Two small depth cameras look out of the front of a delivery robot. Each hangs under a steel plate by one of these brackets and has to stay level, or the robot misjudges the floor.
- Datum: the middle of the camera's back; y points away from the camera, z up.
- Camera: 80 wide, 20 high, 48 g. Two M3 threads in its back, at x ±15, 6 deep.
- Its cable plugs into the middle of the back, through a socket 10 x 5.
- Plate: underside at z 12, M3 threads at x ±15, y 15. Screws go in from below.
- Nothing may stand in front of the camera's back.
- Needed: 1,200 a year. Dry, with the shake of wheels on tiles.

A right angle is all this takes: one face for the camera, one for the plate. It is laser-cut from 2 mm steel, bent once, tumbled and zinc-plated. At 48 g the camera hardly loads it; the thickness is there for stiffness against shaking.

The upright is 24 mm high. Its flat face backs 18 of the camera's 20 mm; the top 2 mm stand free, where the bend curves away. Its two 3.4 mm holes sit at x ±15, and between them a 14 × 7 mm slot lets the plug through, 2 mm wider than the socket at each end.

The flange runs back 22 mm, so both faces point away from the lens and nothing enters the view. Its holes lie 15 mm behind the camera, which leaves room for a key beside the upright. The bracket is 44 mm wide, 7 mm beyond the screws on each side.

CAD program (build123d, mm):

```python
"""Camera bracket."""

from build123d import *

SIDES = (-1, 1)
CLEAR = {3: 3.4, 4: 4.5, 5: 5.5, 6: 6.6, 8: 9, 10: 10.5}  # clearance holes, by thread
TOP_Z = 192
BRACKET_T = 2
CAMERA_PITCH = 30
CAMERA_Z = 180  # it looks level, and sees the floor from 0.28 m on


def across(y):
    """The upright sketch plane at y: x to the right, z up, facing the front."""
    return Plane.XZ.offset(-y)


def band(points, thickness, radii, plane=Plane.XY):
    """Section of a bent sheet. The metal lies left of the points (right, if thickness is negative); radii are the inside radii."""
    line = [Vector(p) for p in points]
    ways = [(b - a).normalized() for a, b in zip(line, line[1:])]
    lefts = [Vector(-w.Y, w.X) for w in ways]
    mitres = [lefts[0], *((a + b) / (1 + a.dot(b)) for a, b in zip(lefts, lefts[1:])), lefts[-1]]
    other = [p + m * thickness for p, m in zip(line, mitres)]
    outside = [a.cross(b).Z * thickness > 0 for a, b in zip(ways, ways[1:])]
    with BuildSketch(plane) as section:
        with BuildLine():
            FilletPolyline(line, radius=[r + abs(thickness) * out for r, out in zip(radii, outside)])
            FilletPolyline(other, radius=[r + abs(thickness) * (not out) for r, out in zip(radii, outside)])
            Line(line[0], other[0])
            Line(line[-1], other[-1])
        make_face()
    return section.sketch


CAMERA_DROP = TOP_Z - CAMERA_Z
CAMERA_FLANGE_SCREWS = [(s * CAMERA_PITCH / 2, 15) for s in SIDES]

with BuildPart() as bracket:
    extrude(band([(0, -12), (0, CAMERA_DROP), (22, CAMERA_DROP)], -BRACKET_T, [BRACKET_T], Plane.YZ), amount=CAMERA_PITCH / 2 + 7, both=True)
    with BuildSketch(across(0)):
        SlotOverall(14, 7)  # for the plug
        with GridLocations(CAMERA_PITCH, 0, 2, 1):
            Circle(CLEAR[3] / 2)
    extrude(amount=-BRACKET_T, mode=Mode.SUBTRACT)
    with BuildSketch(Plane.XY.offset(CAMERA_DROP)):
        with Locations(CAMERA_FLANGE_SCREWS):
            Circle(CLEAR[3] / 2)
    extrude(amount=-BRACKET_T, mode=Mode.SUBTRACT)

result = bracket.part
```
